- What it does: link the oil parts of a small energy module. Oil from a vessel charges an accumulator, is let through a hydraulic motor, waits in a reservoir and returns to the vessel.
- Datum: module axis, on the flat bulkhead below.
- Bulkhead: oil arrives at (0, −23) and returns at (4, 27.5) mm, each through a check valve in the bulkhead; four M5 threads at 41 mm radius, on the axes.
- Accumulator: M14x1.5 stud at (−23, −23).
- Motor: 40 mm square, centred at (27.5, 27.5); ports 6.5 mm either side in X; four M4 screws on a 30 mm square.
- Reservoir line: M10x1 fitting at (−12, 27.5).
- Also to be housed, all M10x1: solenoid valve, relief valve, pressure sensor, fill valve, overflow valve. The first two are cartridges, whose 6 mm noses reach 20 mm deep and seal between their two ports.
- Pressure: 27 MPa at most before the motor, about 0.3 MPa after it.
- Room: 150 mm bore, with 8 mm hexagon posts at 62 mm radius on the axes.
- Yearly need: 48.

Pipes between eight oil parts would need many joints at 27 MPa. One block with drilled galleries needs only plugs and face seals. It is milled from 7075-T6 plate, 96 × 102 × 28 mm with 6 mm corners, which clears the posts and the bore.

The galleries lie at two heights so that they can cross. At 5.5 mm above the bulkhead, one net joins the inlet, accumulator, sensor, solenoid valve and relief valve. At 16 mm, one drilling leads from the solenoid valve to the motor, and another collects motor and relief oil for the reservoir and the way back. The nets cross only at the relief and solenoid valves, with at least 5 mm of height between the drillings. There the valve's nose parts them, sealing in a land 3 mm long.

The wall is weakest beside the accumulator's port, where 3.35 mm is left between its 15.8 mm seal seat and a window, so the stress is about 27 × 15.8 / (2 × 3.35) = 64 MPa.

Five through windows between the galleries remove 1,671 mm² × 28 mm, or 130 g. That matters in a float.

The model, in FreeCAD:

```python
"""Manifold."""

import math
import FreeCAD as App
import Part
from FreeCAD import Vector

FACE_CORD, FACE_SINK = 2, 1.5                                           # face O-rings squeezed 25%
BLOCK_ROUND = 6
RISER_D = 3.5
LOW_GALLERY = 5.5
HIGH_GALLERY = 12
MANIFOLD_X, MANIFOLD_Y, MANIFOLD_H = (-48, 48), (-54, 48), 28
ACCUMULATOR, MOTOR, SOLENOID, GAUGE = (-23, -23), (27.5, 27.5), (34, -17), (34, -43)
RELIEF, RETURN, OUTFLOW, INFLOW = (-30, 27.5), (-12, 27.5), (0, -23), (4, 27.5)
MANIFOLD_SCREW_R, MOTOR_PORTS, MOTOR_SCREWS, OVERFLOW_X = 41, 13, 30, -20
UP, DOWN = (0, 0, 1), (0, 0, -1)
COARSE = {3: 0.5, 4: 0.7, 5: 0.8, 6: 1, 8: 1.25}


def polar(r, az):
    return r * math.cos(math.radians(az)), r * math.sin(math.radians(az))


def spaced(count, start=0):
    return [start + 360 * k / count for k in range(count)]


def plain(d, depth):
    return [("drill", d, depth, 0, 0)]


def flat(d, depth):
    return [("flat", d, depth, 0, 0)]


def tapped(d, depth, pitch=None, drilled=None):
    pitch = pitch or COARSE[d]
    return plain(round((d - pitch) * 20) / 20, drilled or depth + 3 * pitch) + [("tap", d, depth, 0, 0)]


def reamed(d, depth):
    return plain(d - 0.2, depth + 1) + [("ream", d, depth, 0, 0)]


def cone(d, depth, angle, start=0):
    """A steep taper that houses an O-ring or leads it in; it ends at 45 degrees."""
    return [("cone", d, depth, angle, start)]


def down(places, z, cuts):
    return [((x, y, z), DOWN, cuts) for x, y in places]


def up(places, z, cuts):
    return [((x, y, z), UP, cuts) for x, y in places]


def drill(piece, holes):
    """Sinks the holes into the piece; a twist drill leaves its 118 degree point."""
    for at, way, cuts in holes:
        square = Vector(way[2], 0, way[0] + way[1])                     # at right angles to the hole
        place = App.Placement(Vector(*at), App.Rotation(square, Vector(), Vector(*way), "ZXY"))
        for tool, d, depth, angle, start in cuts:
            end = d - 2 * depth * math.tan(math.radians(angle))
            tip = depth + {"drill": 0.3, "cone": 0.5}.get(tool, 0) * end
            corners = [(0, 0), (d, 0), (end, depth), (0, tip), (0, 0)]
            profile = Part.makePolygon([Vector(across / 2, 0, start + z) for across, z in corners])
            cutter = Part.Face(profile).revolve(Vector(0, 0, 0), Vector(0, 0, 1), 360)
            piece = piece.cut(cutter.transformed(place.toMatrix()))
    return piece.removeSplitter()


MANIFOLD_SCREWS = [polar(MANIFOLD_SCREW_R, az) for az in spaced(4)]
MOTOR_BOLTS = [(x * MOTOR_SCREWS / 2, y * MOTOR_SCREWS / 2) for x in (-1, 1) for y in (-1, 1)]
MOTOR_IN, MOTOR_OUT = [(MOTOR[0] + way * MOTOR_PORTS / 2, MOTOR[1]) for way in (1, -1)]
PORT_THREAD_L = 9.5                                                     # M10x1 ports take 8 mm studs
PORT_CONE, ACC_CONE = cone(11.1, 1.6, 12), cone(15.8, 2.4, 15)          # ISO 6149-1 seats for M10x1 and M14x1.5
LINE_PORT = tapped(10, PORT_THREAD_L, 1, 11) + PORT_CONE
CARTRIDGE = tapped(10, PORT_THREAD_L, 1, 14.5) + PORT_CONE + reamed(6, 22) + cone(7, 2, 15, 15)  # the nose seals in a 6 H8 land
GALLERY_PLUG = tapped(6, 7.5, drilled=9.5)


def face_seat(bore):
    return flat(bore + 2 * FACE_CORD, FACE_SINK)


def gallery(at, way, length, d=4.8, mouth=GALLERY_PLUG):
    """Cross-drilled to just past the last bore that it serves."""
    return at, way, mouth + plain(d, length + 1)


def make_block(xs, ys, height, holes):
    block = Part.makeBox(xs[1] - xs[0], ys[1] - ys[0], height, Vector(xs[0], ys[0], 0))
    block = block.makeFillet(BLOCK_ROUND, [e for e in block.Edges if e.BoundBox.ZLength > height / 2])
    return drill(block, holes)


HIGH_Z, ACC_THREAD = MANIFOLD_H - HIGH_GALLERY, (14, 1.5)
MANIFOLD_GALLERIES = [gallery((GAUGE[0], MANIFOLD_Y[0], LOW_GALLERY), (0, 1, 0), SOLENOID[1] - MANIFOLD_Y[0]),  # gauge and solenoid valve
                      ((MANIFOLD_X[1], ACCUMULATOR[1], LOW_GALLERY), (-1, 0, 0), GALLERY_PLUG),
                      gallery((MANIFOLD_X[0], ACCUMULATOR[1], LOW_GALLERY), (1, 0, 0), MANIFOLD_X[1] - MANIFOLD_X[0] - 10, 4),  # check valve and accumulator
                      gallery((RELIEF[0], MANIFOLD_Y[1], LOW_GALLERY), (0, -1, 0), MANIFOLD_Y[1] - ACCUMULATOR[1] - 2, 5),  # relief valve
                      gallery((SOLENOID[0], MANIFOLD_Y[1], HIGH_Z), (0, -1, 0), MANIFOLD_Y[1] - SOLENOID[1])]        # solenoid valve to motor
FILL_GALLERY = gallery((MANIFOLD_X[0], RETURN[1], HIGH_Z), (1, 0, 0), MOTOR_OUT[0] - MANIFOLD_X[0], 5.5, LINE_PORT)  # motor and relief to reservoir
OVERFLOW_GALLERY = gallery((OVERFLOW_X, MANIFOLD_Y[1], HIGH_Z), (0, -1, 0), MANIFOLD_Y[1] - RETURN[1] - 1, 4, LINE_PORT)  # from there to the overflow valve
MANIFOLD_WINDOWS = [(30, (-8, 2)), (16, (18, -4)), *[(18, (x, -42)) for x in (-36, -16, 16)]]  # between the galleries, to save weight
MANIFOLD_HOLES = (down([ACCUMULATOR], MANIFOLD_H, tapped(ACC_THREAD[0], 13.3, ACC_THREAD[1], 14.5) + ACC_CONE + plain(5, MANIFOLD_H - LOW_GALLERY))
                  + down([SOLENOID, RELIEF], MANIFOLD_H, CARTRIDGE) + down([RETURN], MANIFOLD_H, LINE_PORT)
                  + down([GAUGE], MANIFOLD_H, LINE_PORT + plain(RISER_D, MANIFOLD_H - LOW_GALLERY))
                  + down([MOTOR_IN, MOTOR_OUT], MANIFOLD_H, plain(RISER_D, HIGH_GALLERY) + face_seat(6))
                  + down([(MOTOR[0] + x, MOTOR[1] + y) for x, y in MOTOR_BOLTS], MANIFOLD_H, tapped(4, 10.5)) + down(MANIFOLD_SCREWS, MANIFOLD_H, plain(5.5, MANIFOLD_H + 1))
                  + up([OUTFLOW], 0, plain(RISER_D, LOW_GALLERY) + face_seat(9)) + up([INFLOW], 0, plain(RISER_D, HIGH_Z) + face_seat(9))
                  + [hole for d, place in MANIFOLD_WINDOWS for hole in down([place], MANIFOLD_H, flat(d, MANIFOLD_H + 0.5))] + MANIFOLD_GALLERIES + [FILL_GALLERY, OVERFLOW_GALLERY])


def make_manifold():
    return make_block(MANIFOLD_X, MANIFOLD_Y, MANIFOLD_H, MANIFOLD_HOLES)


result = make_manifold()
Part.show(result)
```
